A slot die travels 400 mm between two 12 mm wide rubber buffers, 492 mm apart, on a carriage that joins its rails, drive and bridge legs; 150 are needed a year. From the middle of the carriage's underside, four runner blocks sit at x ±22.5, y ±60 with M3 threads 10 and 12.5 mm off their middles, a ball nut's housing hangs from M5 screws at x -29 and -5, y ±20.5 with the screw's axis at z -24, and two legs with feet of 20 x 10 mm stand on top at x 14, y ±103, held by M4 screws at x 9 and 19. The die's lips lie at z 61 and may be pushed with the drive's stalling force of 140 N; a switch cam is screwed to the front edge by M3 screws at x 35 and 42, z 6, the buffers' axis lies at z 6, fixed bars cross at z 15 above y ±60, a vacuum port's block reaches from the rear bar to y -12 at the same height, and gutters begin at y ±112.

The gap under the die depends on how true the legs stand to the runners, so this is one flat plate of 6061 with both faces milled.

It is 92 mm long, which is what 492 mm less the stroke of 400 mm leaves. The 12 mm thickness gives the buffers a full face to strike and passes 3 mm under the fixed bars. An M3 cap head is 3 mm high and would rub there, so the runners' screws are sunk 3.5 mm. Those of the nut housing are sunk too, by 5.5 mm: the 5 mm heads of the rear pair would strike the port's block.

A stalled push of 140 N at the lips acts 85 mm above the screw. Over the runners' 45 mm spacing that gives 140 x 85 / 45 = 264 N, or 132 N a runner.

The body is 184 mm wide. Only two ears, 20 mm long, reach out to y ±108 under the legs, 4 mm short of the gutters. A full-width plate would weigh about 70 g more. Radii of 7 mm lead into the ears.

The model, in FreeCAD:

```python
"""Carriage."""

import FreeCAD as App
import Part
from FreeCAD import Vector

UP = Vector(0, 0, 1)
DOWN = Vector(0, 0, -1)
BACK = Vector(0, 1, 0)
PITCH = {2: 0.4, 3: 0.5, 4: 0.7, 5: 0.8, 6: 1}
CLEAR = {3: 3.4, 4: 4.5, 5: 5.5, 6: 6.6}
COUNTERBORE = {3: 6.5, 4: 8, 5: 9.5, 6: 11}
HEAD_ROOM = {m: m + 0.5 for m in COUNTERBORE}
BEAM_Y = 60
RUNNER_X = 22.5
RUNNER_HOLES = [(x, y) for x in (-10, 10) for y in (-12.5, 12.5)]
RUNNERS = [(x, y) for y in (-BEAM_Y, BEAM_Y) for x in (-RUNNER_X, RUNNER_X)]
RUNNER_SCREWS = [(rx + x, ry + y) for rx, ry in RUNNERS for x, y in RUNNER_HOLES]
CARRIAGE_L = 92
CARRIAGE_W = 184
CARRIAGE_T = 12
EAR_R = 7
NUT_X = -37
HOUSING_SCREWS = [(x, y) for x in (8, 32) for y in (-20.5, 20.5)]
DOG_X = 38.5
DOG_SCREWS = (-3.5, 3.5)
DOG_HOLES, DOG_THREAD_L = [(DOG_X + x, -CARRIAGE_W / 2, CARRIAGE_T / 2) for x in DOG_SCREWS], 5.5
BED_X = 14
LEG_Y = 125
LEG_L = 20
LEG_T = 10
LEG_SCREWS = (-5, 5)
CRANK = 22


def drill(shape, places, way, d, depth):
    return shape.cut([Part.makeCylinder(d / 2, depth, Vector(*at), way) for at in places])


def tap(shape, places, way, m, depth):
    """Blind threads, the core drilled three pitches deeper."""
    shape = drill(shape, places, way, m - PITCH[m], depth + 3 * PITCH[m])
    return drill(shape, places, way, m, depth)


def counterbore(shape, places, way, m, depth):
    shape = drill(shape, places, way, CLEAR[m], depth)
    return drill(shape, places, way, COUNTERBORE[m], HEAD_ROOM[m])


def in_ear_corner(edge):
    c = edge.CenterOfMass
    return (abs(abs(c.x - BED_X) - LEG_L / 2) < 0.01
            and abs(abs(c.y) - CARRIAGE_W / 2) < 0.01)


foot = LEG_Y - CRANK
carriage = Part.makeBox(CARRIAGE_L, CARRIAGE_W, CARRIAGE_T, Vector(-CARRIAGE_L / 2, -CARRIAGE_W / 2, 0))
ear_w = 2 * foot + LEG_T
ears = Part.makeBox(LEG_L, ear_w, CARRIAGE_T, Vector(BED_X - LEG_L / 2, -ear_w / 2, 0))  # ears for the legs
carriage = carriage.fuse(ears).removeSplitter()
carriage = carriage.makeFillet(EAR_R, [e for e in carriage.Edges if in_ear_corner(e)])
carriage = counterbore(carriage, [(x, y, CARRIAGE_T) for x, y in RUNNER_SCREWS], DOWN, 3, CARRIAGE_T)
carriage = counterbore(carriage, [(NUT_X + x, y, CARRIAGE_T) for x, y in HOUSING_SCREWS], DOWN, 5, CARRIAGE_T)
carriage = drill(carriage, [(BED_X + x, y, 0) for x in LEG_SCREWS for y in (-foot, foot)], UP, 4, CARRIAGE_T)  # M4
carriage = tap(carriage, DOG_HOLES, BACK, 3, DOG_THREAD_L)

result = carriage
Part.show(result)
```
